The sliding table of a saw runs on two rows of 12 mm steel balls. The fixed base below it is a soft aluminium extrusion, 1630 mm long, with a 90° vee for each row. Each flank of the vees needs a hard track: four per saw, 2400 a year.

- The track's face must lie 6 mm from the ball's centre, at 45° to the horizontal.
- The balls use a stretch from 40 mm after one end of the base to 56 mm before the other.
- One ball presses with up to an estimated 400 N, square to the face.
- The vee may be shaped to hold the track, with room for up to 2.5 mm of depth behind the face. The track must not lift out or rattle.
- Running must be smooth and free of joints, in wood dust, with a light film of oil.

A 12 mm ball pressed with 400 N on flat steel makes a peak pressure of about 3.1 GPa. Bearing steel bears that when hardened; bare aluminium would be dented at a fraction of it. So the track is a strip of hardened 100Cr6.

It runs the full 1630 mm in one piece, so no ball crosses a joint. The contact patch is about 0.5 mm wide and the highest stress lies about 0.1 mm deep, which lets the strip be only 1.5 mm thick.

The section is a dovetail: 6 mm wide at the back, with flanks leaning in by 30° to a 4.3 mm running face. A groove of the same shape, a little shallower than the strip, holds it against lifting, and its soft lips can be pressed tight so that nothing rattles.

A constant small section like this is drawn, then hardened, and only the running face is ground. Blackening and the oil film keep off rust.

The part in build123d (millimetres):

```python
"""Base race."""

import math
from functools import cache
from build123d import *

BASE_X = (-700, 930)
BALL_D = 12
RACE_W, RACE_T, RACE_BEVEL = 6, 1.5, 30  # two dovetailed strips in each vee
X, Y, Z = Vector(1, 0, 0), Vector(0, 1, 0), Vector(0, 0, 1)
AXES = {"x": X, "y": Y, "z": Z}
ADD = Mode.ADD


def across(axis, at):
    return {"x": Plane.YZ.offset(at), "y": Plane.XZ.offset(-at), "z": Plane.XY.offset(at)}[axis]


def pull(sketch, axis, start, end, mode):
    extrude(sketch.sketch, amount=end - start, dir=AXES[axis], mode=mode)


def outline(corners):
    """A face from corners (u, v), or (u, v, radius) where they are rounded."""
    if sum(a[0] * b[1] - b[0] * a[1] for a, b in zip(corners, [*corners[1:], corners[0]])) < 0:
        corners = corners[::-1]
    points, turns = [Vector(*c[:2]) for c in corners], []
    for k, corner in enumerate(corners):
        here = points[k]
        if len(corner) == 2 or not corner[2]:
            turns.append([here])
            continue
        back, ahead = (points[k - 1] - here).normalized(), (points[(k + 1) % len(points)] - here).normalized()
        half = math.acos(back.dot(ahead)) / 2
        reach, rise = corner[2] / math.tan(half), corner[2] / math.sin(half) - corner[2]
        turns.append([here + back * reach, here + (back + ahead).normalized() * rise, here + ahead * reach])
    edges = []
    for turn, following in zip(turns, [*turns[1:], turns[0]]):
        if len(turn) == 3:
            edges.append(Edge.make_three_point_arc(*turn))
        if (turn[-1] - following[0]).length > 1e-6:
            edges.append(Edge.make_line(turn[-1], following[0]))
    return Face(Wire(edges))


def prism(axis, corners, start, end, mode=ADD):
    face = outline(corners)
    with BuildSketch(across(axis, start)) as sketch:
        add(face)
    pull(sketch, axis, start, end, mode)


def race_section(top=BALL_D / 2):
    """A race strip, from its back up to this far from the balls' centres."""
    back = BALL_D / 2 + RACE_T
    half = RACE_W / 2 - (back - top) * math.tan(math.radians(RACE_BEVEL))
    return [(top, -half), (back, -RACE_W / 2), (back, RACE_W / 2), (top, half)]


@cache
def make_base_race():
    with BuildPart() as p:
        prism("x", race_section(), *BASE_X)
    return p.part


result = make_base_race()
```
